This is the return wire of a trigger circuit, from a post on a thyristor's cathode to a connector tab. Place the origin on the post's axis; the wire lies in one level plane.

- Post: 0.5 mm diameter, upright, open at the top.
- Tab: 0.8 mm thick, centred at x = 5.6, with an upward-open fork 0.8 mm wide at y = 42.1.
- Between them, a plastic comb from y = 37.7 to 38.9 has a 1 mm notch at x = 2.6.
- A gate tab stands in the way beyond the comb, x 1.5 to 2.3, from y = 40.5. Keep 0.5 mm of gel between.

A soft sleeve, 0.5 mm bore and 37 mm long, must sit on a straight stretch ending at the comb. The wire is dropped in from above and soldered at both ends with an iron. It carries only short trigger pulses. 100,000 a year.

Tinned copper wire of 0.5 mm fits the sleeve's bore and is ample for trigger pulses. As a flat form it drops straight down over the post and into comb and fork.

At the post it hooks half round on a 0.55 mm centre-line radius, which leaves 0.05 mm to the post; the hook is pinched before soldering. It then runs sideways to x = 2.6 and turns along y. That straight is nearly 38 mm long, enough for the sleeve.

Carried on straight, the wire would pass only 0.05 mm from the gate tab. So at y = 39.2, just past the comb, it slants out to x = 4.6 and keeps about 0.7 mm from the tab's corner. A last turn takes it across the fork and 0.4 mm beyond the tab's far face, for a good fillet. Every bend uses the same radius, so one wire former does it all.

The part in CadQuery (millimetres):

```python
"""Cathode lead 1."""

import cadquery as cq

TERMINAL_PITCH, FIRST_TERMINAL_Y = 20, -25
TERMINAL_YS = [FIRST_TERMINAL_Y + i * TERMINAL_PITCH for i in range(3)]
OUTER_TAB_X = 7
FORK_Y = 26.6
SUBSTRATE_Y = TERMINAL_YS[1]
CHIP_X, CHIP_PITCH = 1.4, 21
SIDES = (1, -1)  # the side, in x, of each thyristor's gate and tabs
CHIPS = [(-side * CHIP_X, SUBSTRATE_Y - side * CHIP_PITCH / 2) for side in SIDES]
RETURN_OFF = 2.8
LEAD_D = 0.5
LEAD_R = 0.55
LEAD_TAIL = 0.8
RETURN_LANE = 4
JOG_X, JOG_Y = 6, 23.7  # the cathode leads swing out round the gate tabs


def cathode_route(n):
    side, (x, y) = SIDES[n - 1], CHIPS[n - 1]
    way = [(RETURN_OFF - CHIP_X, y + LEAD_R), (RETURN_LANE, y + LEAD_R), (RETURN_LANE, JOG_Y), (JOG_X, FORK_Y),
           (OUTER_TAB_X + LEAD_TAIL, FORK_Y)]
    return cq.Vector(x + side * RETURN_OFF, y), [cq.Vector(side * u, v) for u, v in way]


def lead(post, way):
    """A flat wire form that hooks half round its post, which stands at the origin."""
    line, out = [corner - post for corner in way], (way[1] - way[0]).normalized()
    hook = line[0] * -1
    start = out * LEAD_TAIL + hook
    tail = cq.Edge.makeLine(start, hook)
    bend = cq.Edge.makeThreePointArc(hook, out * -LEAD_R, line[0])
    run = cq.Wire.makePolygon(line).fillet(LEAD_R)
    path = cq.Wire.assembleEdges([tail, bend, *run.Edges()])
    return (
        cq.Workplane(cq.Plane(origin=start, xDir=(0, 0, 1), normal=out))
        .circle(LEAD_D / 2)
        .sweep(path)
    )


result = lead(*cathode_route(1))
```
